Behind each arm of a desk robot stands a small circuit board with its plugs. It needs a cover that students can take off. Datum: the arm's vertical axis, at the underside of its foot.

What it has to fit:
- A flat face 68 mm behind the axis, with 2.3 mm pilot holes, 11 mm deep, at 19.5 mm to each side and 77 mm up.
- The board's carrier plate on that face: 46.8 mm wide, 4 mm thick, from 34.4 to 72.4 mm up. It slides in sideways on a tongue. The part with the pilot holes goes on after it and stops the tongue after 0.7 mm; the cover has to hold the plate closer than that.
- Board, plugs and bent wires, which reach 92.8 mm behind the axis.
- A supply plug, a USB plug and the bus leads, all from below.

It bears no load beyond a touch, in a dry room. We need 200 a year.

The plugs decide the shape: a box that is open below and toward the arm. I print it in PLA, lying on its rear face with the open side up.

Walls are 2 mm. Inside it is 47.2 mm wide, which leaves the plate 0.2 mm on each side, so the side walls lock the plate in its slide without a screw of their own. The rear wall's inner face is 93 mm behind the axis, just clear of the bent wires. Outside, the cover measures 51.2 by 48 by 27 mm.

The two screws pass through square bosses in the upper corners, 0.3 mm above the plate. Their heads sit deep inside, 8 mm from the mating face. A 16 mm screw then has 8 mm of thread in the pilot hole. The seats at the bottom of these bores are supported in the print. A chamfer round the open side leads the cover over the plate.

The model, in build123d:

```python
"""Board cover. Open below, where the supply plug, the USB plug and the bus leads come in; its sides keep the plate in its dovetail."""

import math
from build123d import *

LEAD_IN = 0.6
M3_CLEAR = 3.2
M3_HEAD = 6
HOLDER_REAR = -68
COVER_W, COVER_REAR, COVER_Z, COVER_WALL = 25.6, -95, (34, 82), 2
COVER_SCREWS, COVER_SEAT, COVER_BOSS = [(19.5, 77), (-19.5, 77)], -76, 8.6
ADD = Mode.ADD
CUT = Mode.SUBTRACT


def slab(outline, z0, z1, on=Plane.XY, mode=ADD, corner=0):
    """An outline on a plane, extruded from z0 to z1 along the plane's normal."""
    with BuildSketch(on.offset(z0)) as face:
        with BuildLine():
            Polyline(*outline, close=True)
        make_face()
        if corner:
            fillet(face.vertices(), corner)
    return extrude(face.sketch, z1 - z0, dir=on.z_dir, mode=mode)


def block(x0, x1, y0, y1, z0, z1, on=Plane.XY, mode=ADD, corner=0):
    return slab([(x0, y0), (x1, y0), (x1, y1), (x0, y1)], z0, z1, on, mode, corner)


def rounds(spots, d, z0, z1, on=Plane.XY, mode=CUT, roof=None):
    """Holes or bosses; a hole that lies level on the printer has a teardrop toward roof."""
    with BuildSketch(on.offset(z0)) as face:
        with Locations(*spots):
            Circle(d / 2)
            if roof:
                turn = math.degrees(math.atan2(Vector(roof).dot(on.y_dir), Vector(roof).dot(on.x_dir)))
                Rectangle(d / 2, d / 2, rotation=turn - 45, align=Align.MIN)
    return extrude(face.sketch, z1 - z0, dir=on.z_dir, mode=mode)


def ruled(sections, mode=ADD):
    """A faceted solid through flat outlines of equally many corners."""
    return loft([Face(Wire.make_polygon(corners)) for corners in sections], ruled=True, mode=mode)


def mouth(x0, x1, y0, y1, z, inward, on=Plane.XY):
    """The lead-in chamfer of a square pocket that opens at z."""
    ruled([[on.from_local_coords((x, y, z + inward * depth)) for x, y in ((x0 - e, y0 - e), (x1 + e, y0 - e), (x1 + e, y1 + e), (x0 - e, y1 + e))]
           for e, depth in ((LEAD_IN + 0.1, -0.1), (-0.1, LEAD_IN + 0.1))], CUT)


low, high = COVER_Z
with BuildPart() as cover:
    block(-COVER_W, COVER_W, low, high, COVER_REAR, HOLDER_REAR, Plane.YZ, corner=0.9)
    chamfer(cover.faces().sort_by(Axis.X)[0].edges(), 0.6)
    room = (COVER_WALL - COVER_W, COVER_W - COVER_WALL, low - 1, high - COVER_WALL)
    block(*room, COVER_REAR + COVER_WALL, HOLDER_REAR, Plane.YZ, CUT)
    mouth(*room, HOLDER_REAR, -1, Plane.YZ)
    for y, z in COVER_SCREWS:
        block(y - COVER_BOSS / 2, y + COVER_BOSS / 2, z - COVER_BOSS / 2, high - COVER_WALL + LEAD_IN, COVER_REAR + COVER_WALL, HOLDER_REAR, Plane.YZ)
    rounds(COVER_SCREWS, M3_CLEAR, COVER_REAR, HOLDER_REAR, Plane.YZ)
    rounds(COVER_SCREWS, M3_HEAD, COVER_REAR, COVER_SEAT, Plane.YZ)

result = cover.part
```
